Hold down the battery of a small indoor delivery robot, and let it come out forwards together with your part. The pack is 145 wide, 270 long and 80 mm high and weighs 6 kg. It stands on a flat steel floor.

Measure from the middle of the pack's underside, y forward. The floor has four 4.8 mm holes at x ±26, y ±148.7, for M4 screws that can be reached only from below. The doorway in front is 158 wide and 92 mm high. A connector block, 22 x 12 and 6 mm high, stands on the pack at x -45, y -79, and its leads rise from there. Two foam strips, 120 x 30 x 6 mm, lie across the pack at y ±110 and should be squeezed by a third; that takes about 220 N. Indoors, dry; 300 a year.

The part is a strap over the pack, laser cut and bent from 1.21 mm aluminium 5052-H32. At 300 a year this needs no tooling.

The legs stand at the front and rear. Feet of 18 mm at the sides would make it about 186 mm wide, and the doorway is 158. As built it is 150.4 wide and 85.2 mm high, so it passes.

The inside is 84 mm high. That leaves 4 mm over the pack for the 6 mm foam, which gives the squeeze of a third. The pack has 1.5 mm of play on every side. The legs are 76 mm wide, and lips 20 mm deep along both long edges stiffen the top and keep the pack from shifting sideways.

The feet have 5.4 mm holes for M4 clinch nuts, because no hand reaches a loose nut in there. A 28 x 18 mm window clears the connector block by 3 mm all round.

The model, in CadQuery:

```python
"""Battery cover. Legs fore and aft, lips at the sides; screwed from below, it slides out through the door with the battery. Origin under the middle of the battery."""

import cadquery as cq

THIN = 1.21
BATTERY, BATTERY_LUG, BATTERY_LUG_AT = (145, 270, 80), (22, 12, 6), (-45, -79)
PAD, COVER_LEG, COVER_FOOT, COVER_LIP, COVER_PITCH, COVER_PLAY = (120, 30, 4), 76, 18, 20, 52, 1.5
COVER_SCREW_Y = BATTERY[1] / 2 + COVER_PLAY + THIN + 11
CLINCH = {3: (4.2, 6.3, 1.5), 4: (5.4, 7.9, 2), 5: (6.4, 8.7, 2), 6: (8.7, 11, 4)}

x, y, top = BATTERY[0] / 2 + COVER_PLAY + THIN, BATTERY[1] / 2 + COVER_PLAY + THIN, BATTERY[2] + PAD[2] + THIN
inner, outer = THIN, 2 * THIN  # bend radii

legs = (
    cq.Workplane("YZ")
    .moveTo(0, top)
    .lineTo(y - outer, top)
    .tangentArcPoint((outer, -outer))
    .lineTo(y, THIN + inner)
    .tangentArcPoint((inner, -inner))
    .lineTo(y + COVER_FOOT, THIN)
    .lineTo(y + COVER_FOOT, 0)
    .lineTo(y + inner, 0)
    .tangentArcPoint((-outer, outer))
    .lineTo(y - THIN, top - outer)
    .tangentArcPoint((-inner, inner))
    .lineTo(0, top - THIN)
    .close()
    .extrude(COVER_LEG / 2, both=True)
    .mirror("XZ", union=True)
)

lips = (
    cq.Workplane("XY", origin=(0, 0, top - COVER_LIP))
    .box(2 * x, 2 * (y - 8), COVER_LIP, centered=(True, True, False))
    .edges("|Y and >Z")
    .fillet(outer)
    .faces("<Z or <Y or >Y")
    .shell(-THIN)
)

lug = (
    cq.Workplane("XY", origin=(*BATTERY_LUG_AT, 0))
    .box(BATTERY_LUG[0] + 6, BATTERY_LUG[1] + 6, top, centered=(True, True, False))
    .edges("|Z")
    .fillet(3)
)

screws = (
    cq.Workplane("XY")
    .rarray(COVER_PITCH, 2 * COVER_SCREW_Y, 2, 2)
    .circle(CLINCH[4][0] / 2)
    .extrude(top)
)

result = legs.union(lips).cut(lug).cut(screws)
```
